One vertical shaft carries the drive of a mopping robot down through the turret's hollow pivot. Measured up from its foot:
- 0 to 6 mm: a nylon pinion, pressed on.
- 6.4 to 18.6 mm: the turret's plastic stem, 5.8 mm outside at its top, which turns and bears on the shaft.
- 19 to 26.4 mm: an acetal gear, pressed on.
- 30.2 to 33.4 mm: a plain bearing in the gearbox cover, open at the top.

Bores will be made to suit your diameter, but leave the stem at least 1 mm of wall. Torque is 20 mN m, 57 at most. When the robot hits a wall, the cover's bearing pushes sideways with 5 N. Both gears must hold without keys. Water gets in from the floor. We use 200,000 a year.

I take 3 mm. With running play that leaves the stem about 1.3 mm of wall. The 5 N at the cover acts some 13 mm above the stem's end, so the shaft bends with 65 N mm, or about 25 MPa. The top torque adds 11 MPa in shear. A 2 mm shaft would survive as well, but would flex five times as much and let the gears lean apart.

It is 33 mm long, so it fills the cover's bearing and stays just below its top face. The diameter is the same all along, with 0.3 mm chamfers that lead it into the hubs. Such a shape can be cropped from drawn wire and pointed in a heading machine, with no turning.

Stainless 304 stands the wet. Under the two gears the surface is knurled, so that the plastic hubs grip without keys; the rest stays smooth for stem and bearing. The stem sits between the two knurls and has to slip over one of them, so they may measure 3.1 mm at most over their crests, against its bore of 3.2 mm. The model leaves the knurls out.

The model, in CadQuery:

```python
"""Drive shaft."""

import cadquery as cq

SHAFT_D = 3
DRIVE_SHAFT_L = 33
END = 0.3

result = (
    cq.Workplane("XY")
    .circle(SHAFT_D / 2)
    .extrude(DRIVE_SHAFT_L)
    .faces("<Z or >Z")
    .edges()
    .chamfer(END)
)
```
